On a pool cleaner the hose connector has to turn freely for ever, wetted only by chlorinated, slightly gritty water, and this part carries it. It drops into a seat in the housing's top face, 46.8 mm across there and narrowing by 0.6° a side; the spacers of an inner tube end 32.3 mm down. The connector's journal is 42.6 mm across at the top with the same taper, and ends 31 mm below the housing's face. Its 48 mm flange rests above on a 0.5 mm washer and has 0.8 mm of end play under a collar. That collar, 51.2 mm inside, clamps whatever stands up to 1.2 mm above the housing's face, outside 48.8 mm diameter. Suction presses down with up to 36 N. A hose that pulls sideways must not jam the flange. Yearly need: 40,000.

HDPE runs well in water and bears chlorine, which acetal does not. It is injection-moulded and parted under the flange, with a pin for the bore.

The bore is 43 mm, which leaves the journal 0.2 mm a side. The length of 32 mm comes from the sideways pull: over about 31 mm of contact the journal can tilt by 0.4/31, which lifts one edge of the 48 mm flange by 0.6 mm. That is less than the 0.8 mm of end play, so the journal takes the load before the flange touches the collar.

The sleeve itself is 0.25 mm clear of its seat all round. Eight small ribs bring that down to about 0.03 mm, which centres it without a tight fit on the whole surface. The flange, 50 mm across and 1.2 mm thick, goes under the collar's clamping step.

CAD program (FreeCAD, mm):

```python
"""Swivel bearing. Z runs up its axis; the housing's top face is at Z = 429.5, not at the origin."""

import math
import FreeCAD as App
import Part
from FreeCAD import Vector

DRAFT = math.tan(math.radians(0.6))
HOUSING_TOP = 429.5
SEAT_R = 23.4
BUSH_FLANGE, BUSH_FLANGE_R, BUSH_LENGTH, BUSH_BORE_R = 1.2, 25, 32, 21.5
BUSH_PLAY, BUSH_RIBS, BUSH_RIB_R = 0.25, 8, 0.8  # the ribs stop about 0.03 short of the seat and centre the sleeve

BUSH_TOP = HOUSING_TOP + BUSH_FLANGE
BUSH_LOW = HOUSING_TOP - BUSH_LENGTH

seat, lean = SEAT_R - BUSH_PLAY, BUSH_LENGTH * DRAFT
corners = [(BUSH_BORE_R - lean, BUSH_LOW), (seat - lean - 0.4, BUSH_LOW), (seat - lean, BUSH_LOW + 0.6), (seat, HOUSING_TOP),
           (BUSH_FLANGE_R, HOUSING_TOP), (BUSH_FLANGE_R - 0.05, BUSH_TOP), (BUSH_BORE_R + 0.4, BUSH_TOP), (BUSH_BORE_R, BUSH_TOP - 0.4)]
points = [Vector(x, 0, z) for x, z in corners]
profile = Part.Face(Part.makePolygon(points + points[:1]))
sleeve = profile.revolve(Vector(0, 0, 0), Vector(0, 0, 1), 360)

# round the corner between the sleeve and the underside of its flange
corner = [e for e in sleeve.Edges
          if isinstance(e.Curve, Part.Circle)
          and abs(e.Curve.Radius - seat) < 1e-4
          and abs(e.Curve.Center.z - HOUSING_TOP) < 1e-4]
sleeve = sleeve.makeFillet(0.3, corner)

ribs = []
for i in range(BUSH_RIBS):
    angle = math.radians(180 / BUSH_RIBS + i * 360 / BUSH_RIBS)
    r = SEAT_R - BUSH_RIB_R - 0.03
    base = Vector(r * math.cos(angle), r * math.sin(angle), HOUSING_TOP - (BUSH_LENGTH - 1))
    ribs.append(Part.makeCone(BUSH_RIB_R - lean, BUSH_RIB_R, BUSH_LENGTH - 1, base))

result = sleeve.multiFuse(ribs).removeSplitter()
Part.show(result)
```
